The lower half of an engine's coolant header is wanted. It is the highest point of the circuit: coolant passes through from one side to the other, and air rises into the vessel above. Datum: the mounting face, z up, on the vessel's axis.

Below is a 2 mm bracket with two M4 x 10 screws, 14 mm in front of and behind the axis. Hose fittings with G1/4 threads, 7 mm long, enter from left and right at z = 10.5; their sealing faces lie 22 mm from the axis. The vessel screws on with an M42 x 1.5 internal thread from z = 25. Its skirt, 44 mm inside and 47 outside, seats at z = 21 over a 40 x 2.5 O-ring.

Coolant at 95 °C and 1.1 bar, with engine vibration. 120 a year.

At 1.1 bar the forces are slight, so tightness matters more than strength. I turn it in one piece from 6061-T6 bar; thread, seal groove and seat then share one axis, and there is no weld to leak.

The foot is 48 mm across and 21 high, a little wider than the vessel's skirt. Above it a groove of 39.8 mm holds the O-ring. Inside the 44 mm skirt that leaves 2.1 mm for a 2.5 mm ring, a squeeze of 16%. The M42 thread follows above, up to z = 32.

An 11.8 mm passage joins the two ports, each with a 19 mm milled face for its fitting's seal. A 16 mm bore rises from it, so bubbles leave the stream and go up. The floor under the passage is 4.6 mm thick. The M4 threads are 9 mm deep and blind; they lie in the solid metal beside the passage, so no screw reaches the coolant.

The model, in OpenSCAD:

```openscad
// Header base.

$fn = 96;

HEADER_Z = 85;
HOSE_Z = 95;
PITCH = 0.7;  // M4
eps = 0.01;

HEADER_SCREWS = [[0, -14], [0, 14]];
HEADER_BASE = [
    [0, 0], [23.5, 0], [24, 0.5], [24, 21], [19.9, 21], [19.9, 24],
    [21, 24], [21, 31], [20, 32], [8, 32], [8, 5], [0, 5]
];  // M42 x 1.5

// Blind thread up from z = 0, with the tap drill three pitches deeper.
module tap(size, pitch, depth) {
    translate([0, 0, -eps]) {
        cylinder(d = size, h = depth + eps);
        cylinder(d = size - pitch, h = depth + 3 * pitch + eps);
    }
}

// Hose port along +x, with its spot face.
module port() {
    rotate([0, 90, 0]) {
        translate([0, 0, 13]) cylinder(d = 13.2, h = 11);  // G1/4
        translate([0, 0, 22]) cylinder(d = 19, h = 3);
    }
}

difference() {
    rotate_extrude() polygon(HEADER_BASE);

    translate([0, 0, HOSE_Z - HEADER_Z + 0.5]) {
        for (a = [0, 180]) rotate([0, 0, a]) port();
        rotate([0, 90, 0]) cylinder(d = 11.8, h = 48, center = true);
    }

    for (p = HEADER_SCREWS) translate(p) tap(4, PITCH, 9);
}
```
